A mobile welding cell has a robot column and a wire feeder standing on a welded steel frame. This part ties both to the frame. Origin: the column's axis; x runs along the frame; sizes in mm.

- Below: three steel cross members, 50.8 wide, along y, centred at x = -76, 76 and 286.
- Above: a column 152.4 square, closed at its top, with a rib on each side out to x = ±156. It brings up to 400 N m of tilt.
- Feeder, 23 kg: four M6 bolts at x = 196 and 326, y = ±99, reaching 7 deep.
- A small rest: two M5 screws at x = 330 and 352, y = 128, reaching 8 deep.
- Room: a cabinet wall at y = -150 and a welder's tray from y = 154.
- A foot pedal swings through x = 347 to 385, up to y = -95.
- Indoors, coated with the frame. 80 a year.

The column's faces stand over the first two members, so 400 N m becomes a pair of forces of 400 / 0.152 = 2.6 kN: one goes straight down into a member, the other pulls straight up, and the plate's welds to the other member hold it. The plate mainly has to join things and hold threads.

I cut it by laser from 8 mm S235, which welds to the frame and needs no tooling. Eight millimetres give the M6 bolts 7 mm of thread and the M5 screws 8 mm, so no nuts are needed underneath.

The outline is 530 × 280 mm. It runs from x = -169, past the rib's end, to x = 361, under the feeder and the rest. It stays 10 mm off the cabinet and 14 mm off the tray. A notch at one corner, 22 × 65 mm, leaves 8 mm beside the pedal. Corners are rounded to 10 mm.

A 50 mm hole on the column's axis lies between two members. It vents the otherwise closed column during welding and coating.

The part in build123d (millimetres):

```python
"""Deck. The origin is the middle of the plate's underside, 96 mm along x from the column's axis. The named places count from the cell's own origin, where that axis is at x = 79, y = -130."""

from types import SimpleNamespace
from build123d import *

class Dims(SimpleNamespace):
    """The named sizes of one piece."""
    __eq__, __hash__ = object.__eq__, object.__hash__


BASE_AT = (57, -130)
MOUNT = Dims(d=220, t=14, offset=22, circle=190, bolt=(10, 30), seat=(18, 12.5), dowel=(8, 20), slot=1.5)  # one dowel has a slot
COLUMN = Dims(w=152.4, wall=4.8, r=10, x=BASE_AT[0] + MOUNT.offset, y=BASE_AT[1])
DECK = Dims(x=(-90, 440), y=(-270, 10), t=8, vent=50, corner=10, notch=(418, -205))  # the notch lets the near rear pedal swing by
FEEDER = Dims(x=(255, 425), foot=(262, 418), y=(-215, -45), height=470, spool=(300, 103), spool_z=360, door=(105, 90, 578), bolt=(6, 10), gas_z=610)  # spool and drive rolls open to the cell's free end
WORK_CLAMP = Dims(x=420, width=24, bite=20, length=120, lead_y=230)  # its lead rises clear of the far rear pedal
CLAMP_REST = Dims(width=40, y=(-14, 60), t=8, screw=(5, 16), screw_y=-2, pitch=22)  # keeps the parked work clamp off the earthed skid
FEEDER_BOLTS = tuple((x, y) for x in (275, 405) for y in (FEEDER.y[0] - 14, FEEDER.y[1] + 14))


def middle(pair):
    return (pair[0] + pair[1]) / 2


def half_section(*corners):
    """The half section of a round piece, from corners (diameter, z) or (diameter, z, chamfer)."""
    points, outline = [Vector(c[0] / 2, 0, c[1]) for c in corners], []
    for i, (corner, here) in enumerate(zip(corners, points)):
        beside = points[i - 1], points[(i + 1) % len(points)]
        outline += [here + (p - here).normalized() * corner[2] for p in beside] if len(corner) > 2 else [here]
    return Face(Wire.make_polygon(outline))


def cut_holes(places, *corners):
    """Cuts a hole of this half section at each place, against the place's z."""
    tool = Solid.revolve(half_section(*corners), 360, Axis.Z)
    add([place * tool for place in places], mode=Mode.SUBTRACT)


def drill(places, d, depth, above=0.0):
    cut_holes(places, (0, above), (d, above), (d, -depth), (0, -depth))


REST_SCREWS = [(WORK_CLAMP.x + side * CLAMP_REST.pitch / 2, CLAMP_REST.screw_y) for side in (-1, 1)]


def deck_holes():
    """Places and threads."""
    return [([Pos(x - middle(DECK.x), y - middle(DECK.y), DECK.t) for x, y in spots], screw[0]) for spots, screw in ((FEEDER_BOLTS, FEEDER.bolt), (REST_SCREWS, CLAMP_REST.screw))]


(left, right), (front, back), notch = DECK.x, DECK.y, DECK.notch
corners = (left, front), (notch[0], front), notch, (right, notch[1]), (right, back), (left, back)
with BuildPart() as deck:
    with BuildSketch() as outline:
        Polygon(*[(x - middle(DECK.x), y - middle(DECK.y)) for x, y in corners], align=None)
        fillet(outline.vertices(), DECK.corner)
        with Locations((COLUMN.x - middle(DECK.x), COLUMN.y - middle(DECK.y))):
            Circle(DECK.vent / 2, mode=Mode.SUBTRACT)
    extrude(amount=DECK.t)
    for places, thread in deck_holes():
        drill(places, thread, DECK.t)

result = deck.part
```
